At each end of a quadcopter frame, two opposite arms are held between a lower and an upper plate 20 mm apart, and this is the upper one. From its centre, with y along the arms, it receives 1.5 mm thick arm cheeks centred at x ±10.75, whose 8 mm long tabs stand at y ±26 and ±42. Blocks in the arm roots are tapped M2 at (±4, ±45). On the side towards the craft's middle, M2 studs rise at x 19 and 33, y ±23, and the next plate begins 50.5 mm out. On the far side a post tapped M2 stands 41 mm out. At full thrust the arms press 49 N across the plate, in its plane. Two are needed for the one craft, flown indoors.

The load lies in the plane of the plate, so a thin sheet is enough. I rout it from 1.5 mm phenolic laminate. The outline is an octagon 100 mm long and wide, which stays 0.5 mm clear of the next plate.

The middle line runs through a 26 mm bore, two 9 mm holes and two screw holes. About 52 mm of width is left there, so 49 N gives 49 / (52 x 1.5) = 0.6 MPa. Across the outer slots and the two screw holes between them about 24 mm is left, which gives about 1.4 MPa.

The eight tab slots are 1.7 mm wide with round ends, as a 1.5 mm cutter leaves them, and 9.1 mm long overall. A square-cornered tab, 8 x 1.5 mm, then has about 0.1 mm of play all round. All screw holes are 2.2 mm. I repeat the stud and post holes on both halves, so the plate can't be fitted the wrong way round.

The part in CadQuery (millimetres):

```python
"""End plate."""

import cadquery as cq

SIDES = (-1, 1)
ROTOR_X = 158
PLATE = 1.5
ARM_W = 20
SLOT_W = 1.7
SLOT_ENDS = 0.6
M2_HOLE = 2.2
END_PLATE_W, END_PLATE_FLAT, END_PLATE_BORE = 100, 22, 26
END_HOLE_D, END_HOLE_R, POST_R = 9, 27, 41
ROOT_TABS, ROOT_TAB_L = (26, 42), 8
ROOT_AT = 45
ROOT_PITCH = 8
SPAR_Y = 23
KEEL_STUD_XS = (125, 139)


def mirrored(x, y):
    return [(a * x, b * y) for a in SIDES for b in SIDES]


def end_plate_outline():
    half, flat = END_PLATE_W / 2, END_PLATE_FLAT / 2
    return (
        cq.Workplane("XY")
        .polyline([(half, -flat), (half, flat), (flat, half), (-flat, half), (-half, flat), (-half, -flat), (-flat, -half), (flat, -half)])
        .close()
        .moveTo(0, 0)
        .circle(END_PLATE_BORE / 2)
        .polarArray(END_HOLE_R, 0, 360, 4)
        .circle(END_HOLE_D / 2)
        .polarArray(POST_R, 0, 360, 2)
        .circle(M2_HOLE / 2)
        .pushPoints(mirrored(ROOT_PITCH / 2, ROOT_AT) + [spot for x in KEEL_STUD_XS for spot in mirrored(ROTOR_X - x, SPAR_Y)])
        .circle(M2_HOLE / 2)
        .pushPoints([spot for tab in ROOT_TABS for spot in mirrored((ARM_W + PLATE) / 2, tab)])
        .slot2D(ROOT_TAB_L - SLOT_ENDS + SLOT_W, SLOT_W, 90)
    )


result = end_plate_outline().extrude(PLATE)
```
